- Purpose: clamp an aerial jack to an aircraft's tail and cover the opening around it.
- Datum: top of the 14 mm nylon boss that the jack passes through; z along the jack.
- The jack's male thread is 1/4-36 UNS and stands 11 mm above the datum. Its shoulder pulls up against a 2 mm nylon web just below.
- The aerial, 29 mm across and 22 g, screws onto the same thread; its underside comes to rest at z = 5.
- The boss stands in a 15 mm hole of a thin painted skin.
- Load: tightening by hand, and a 2 g touchdown.
- Exposed to weather. 80 a year.

What is needed is a wide, thin nut. I turn it from 6061 bar, tap it, part it off and face the other side. It is left bare.

It is 4.5 mm thick, which leaves 0.5 mm below the aerial. The aerial therefore seats on the jack and doesn't jam against the base. The thickness still gives 4.5 / 0.706 = 6.4 turns of thread, plenty for clamping a 2 mm nylon web.

The diameter is 31 mm. That covers the 15 mm hole by 8 mm all round, and shows as a narrow rim around the 29 mm aerial. A 1 mm chamfer breaks the upper edge.

CAD program (CadQuery, mm):

```python
"""Antenna base."""

import cadquery as cq

HELIX_BASE_D = 31
HELIX_BASE_H = 4.5
SMA_D = 6.35

result = (
    cq.Workplane("XY")
    .circle(HELIX_BASE_D / 2)
    .circle(SMA_D / 2)
    .extrude(HELIX_BASE_H)
    .faces(">Z")
    .edges(cq.selectors.RadiusNthSelector(-1))
    .chamfer(1)
)
```
